A motor with its pump, 32 kg, runs at 1,420 rpm on the 6 mm lid of an oil tank, and under each pair of its feet the lid needs support; that makes two a unit and 400 a year. From the tank's middle toward the rear, each pair of M8 screws stands at -187 and -47 mm, and the screws reach 11.4 mm below the lid's upper face. The tank's opening, which the part must enter with the lid, ends at ±260 mm, and a tube's grommet under the lid comes to -213 mm; oil spilled on the lid must not get into the tank by the screw holes.

The lid alone is too limber under a running motor and too thin for M8 threads. A bar welded under it answers both.

I take 30 x 20 mm flat bar in S235, sawn to length. Its second moment is 30 x 20³ / 12 = 20,000 mm⁴. The strip of lid that belongs to each bar, 125 mm wide as the feet are apart, has 125 x 6³ / 12 = 2,250. Welded together, the two bend as one section: with areas of 600 and 750 mm², and 13 mm between their middles, that adds 600 x 750 / 1,350 x 13² = 56,300. The lid with its bar has 78,600 mm⁴ in all, and is so 35 times as stiff as the lid alone.

It is 450 mm long, from -200 to 250 mm. That spans most of the opening and passes the rear edge with 10 mm to spare. At the front it leaves 13 mm to the grommet, for the weld. A bar 10 mm longer at that end would leave only 3 mm, and a 4 mm fillet weld round it would run 1 mm under the grommet's lip. The shorter bar still has 9 mm of steel beyond the front screw's thread.

The holes are drilled and tapped through the welded lid, so the threads run on from one into the other. The bar has 9 mm of thread, and the screws use 5.4 of it. The drill's point stops 5 mm short of the underside, which keeps spilled oil out of the tank.

CAD program (OpenSCAD, mm):

```openscad
// Lid stiffener. Welded all round under the lid, and tapped with it for the motor's feet; the holes are blind.
// The origin is the middle of the bar's upper face, 25 mm to the rear of the tank's middle; y points to the rear.

$fn = 96;

M8 = 8;
M8_CORE = 6.8;  // core drill
DRILL_POINT = 118;
STIFFENER = [30, 450, 20];  // leaves 13 mm to the grommet in front, for the weld
STIFFENER_Y = 25;
STIFFENER_TAPPED = [9, 13];  // length of the thread and of the core hole
AXIS_Y = -117;
MOTOR_HOLES_Y = [-70, 70];  // IEC 90L feet, 140 x 125
eps = 0.01;

function point_length(d, angle) = d / 2 / tan(angle / 2);

// A tapped blind hole, down from z = 0. It ends in the drill's point.
module tapped_hole(d, core, thread_length, core_length) {
    rotate_extrude()
        polygon([
            [0, eps],
            [0, -core_length - point_length(core, DRILL_POINT)],
            [core / 2, -core_length],
            [core / 2, -thread_length],
            [d / 2, -thread_length],
            [d / 2, eps]
        ]);
}

difference() {
    translate([-STIFFENER[0] / 2, -STIFFENER[1] / 2, -STIFFENER[2]])
        cube(STIFFENER);
    for (y = MOTOR_HOLES_Y)
        translate([0, AXIS_Y + y - STIFFENER_Y, 0])
            tapped_hole(M8, M8_CORE, STIFFENER_TAPPED[0], STIFFENER_TAPPED[1]);
}
```
